Design the rear half of a hoist's hand control, 60 a year. It hangs by a hook on a padded bar, gets dropped, and is cleaned daily.

Datum: centre of the parting plane, y toward the cord end, z toward the user.

The front half's rim is 106 mm wide and 193 long, with R12 corners. Below y −64.5 it narrows to 76 wide at −78.5, through R14 and R3. Its screw posts stand at x ±44, y −52 and 86, and take 2.9 × 9.5 tapping screws with 5.5 mm heads; 6.5 mm must enter the posts.

The display's parts reach z −0.5, and a stop switch at y −76 reaches −10. The hook's foot is 4 mm thick, with two 2.9 × 13 screws at x 0, y 18 and 36. The cord's bush snaps into an 8.2 mm hole in a 2.5 mm wall, at x 30 in the top end.

Limit: 35 mm deep. Complete, the control weighs 0.6 kg.

Deep posts, a side hole and a hollow heel would need a costly mould, so this half is sintered in black PA12 as well suited to 60 pieces.

It follows the front's rim and is 20 mm deep with 2.5 mm walls. Under the chin a hollow heel stands out 9 mm more, which leaves 15 mm behind the stop switch for its leads.

Four 10 mm posts reach up to the parting plane. Their screws sit in 6.6 mm wells that end 3 mm below it, so a 9.5 mm screw puts 6.5 mm into the front. The case closes post on post, and the thin rim isn't squeezed.

The hook's screws enter two 9 mm posts, 12 mm high, with holes 10 mm deep. They grip over 9 mm, where the wall alone would give 2.5.

The cord's 8.2 mm hole lies 7 mm behind the parting plane, whole in this half, so the case opens without disturbing the bush.

Raw sintered PA12 is porous and would hold dirt despite daily cleaning, so this half is ordered vapour-smoothed, which closes its surface. Cleaner would also creep in through a dry parting joint and the screw wells. So at each closing a 1 mm bead of neutral-cure silicone, which gives off no acid to attack the electronics, goes round the whole rim and round the screw hole on each post. The screws are tightened while it is wet, so that the posts still meet. To open the case, the bead is cut; both faces are cleaned before a new one is laid.

The model, in FreeCAD:

```python
"""Pendant back. Ordered vapour-smoothed; silicone seals its rim and posts at each closing."""

import math
import FreeCAD as App
import Part
from FreeCAD import Vector

PENDANT_W, PENDANT_L, PENDANT_CHIN_W, PENDANT_CHIN_L = 106, 193, 76, 24
PENDANT_BACK = 20
PENDANT_WALL = 2.5
PENDANT_HEEL = 9
PENDANT_SCREWS = [(x, y) for x in (-44, 44) for y in (-52, 86)]
PENDANT_HOOK_SCREWS = (18, 36)
CORD_X = 30


def rounded(points, z):
    """A face at height z through the corners (x, y, radius)."""
    corners = [Vector(x, y, z) for x, y, radius in points]
    arcs = []
    for i, (x, y, radius) in enumerate(points):
        corner = corners[i]
        before = (corners[i - 1] - corner).normalize()
        after = (corners[(i + 1) % len(corners)] - corner).normalize()
        angle = before.getAngle(after) / 2
        reach = radius / math.tan(angle)
        middle = (before + after).normalize() * (radius / math.sin(angle) - radius)
        arcs.append((corner + before * reach, corner + middle, corner + after * reach))
    edges = []
    for i, arc in enumerate(arcs):
        edges.append(Part.Arc(*arc).toShape())
        edges.append(Part.LineSegment(arc[2], arcs[(i + 1) % len(arcs)][0]).toShape())
    return Part.Face(Part.Wire(edges))


def rounded_rectangle(y, width, length, radius, z):
    """A face at height z, centred on (0, y)."""
    w, l = width / 2, length / 2
    return rounded([(w, y - l, radius), (w, y + l, radius), (-w, y + l, radius), (-w, y - l, radius)], z)


def fillet_bottom(solid, z, radius):
    return solid.makeFillet(radius, [e for e in solid.Edges if e.BoundBox.ZMax < z + 0.1])


SOUTH = Vector(0, -1, 0)


def pendant_plan(inset, z):
    a, b, chin = PENDANT_W / 2 - inset, PENDANT_L / 2 - inset, PENDANT_CHIN_W / 2 - inset
    jaw = PENDANT_CHIN_L - PENDANT_L / 2 + inset
    half = [(chin, -b, 12 - inset), (chin, jaw - 6 - inset / 2, 3 + inset), (a, jaw + 8 - inset / 2, 14 - inset), (a, b, 12 - inset)]
    return rounded(half + [(-x, y, r) for x, y, r in reversed(half)], z)


def pendant_half(depth, inset):
    """One half of the case from the parting at z = 0 down; with inset, the room inside it."""
    height = depth - inset
    half = pendant_plan(inset, -height).extrude(Vector(0, 0, height))
    return fillet_bottom(half, -height, 7 - inset)


heel_y, heel_l, heel_w = 19 - PENDANT_L / 2, 34, PENDANT_CHIN_W - 4
heel_z = -PENDANT_BACK - PENDANT_HEEL
heel = rounded_rectangle(heel_y, heel_w, heel_l, 10, heel_z).extrude(Vector(0, 0, -8 - heel_z))
heel = fillet_bottom(heel, heel_z, 5)
back = pendant_half(PENDANT_BACK, 0).fuse(heel).removeSplitter()

back = back.cut(pendant_half(PENDANT_BACK, PENDANT_WALL))
floor_z = heel_z + 1.5 * PENDANT_WALL
heel_room = rounded_rectangle(heel_y, heel_w - 8, heel_l - 8, 6, floor_z).extrude(Vector(0, 0, -8 - floor_z))
back = back.cut(heel_room).removeSplitter()

for x, y in PENDANT_SCREWS:
    back = back.fuse(Part.makeCylinder(5, PENDANT_BACK - 2, Vector(x, y, 2 - PENDANT_BACK))).removeSplitter()
    back = back.cut(Part.makeCylinder(3.3, PENDANT_BACK, Vector(x, y, -3 - PENDANT_BACK)))
    back = back.cut(Part.makeCylinder(1.65, PENDANT_BACK, Vector(x, y, -PENDANT_BACK)))

for y in PENDANT_HOOK_SCREWS:
    back = back.fuse(Part.makeCylinder(4.5, 12, Vector(0, y, -PENDANT_BACK))).removeSplitter()
    back = back.cut(Part.makeCylinder(1.15, 10, Vector(0, y, -PENDANT_BACK)))

back = back.cut(Part.makeCylinder(8.2 / 2, PENDANT_WALL + 1, Vector(CORD_X, PENDANT_L / 2, -7), SOUTH))

result = back.removeSplitter()
Part.show(result)
```
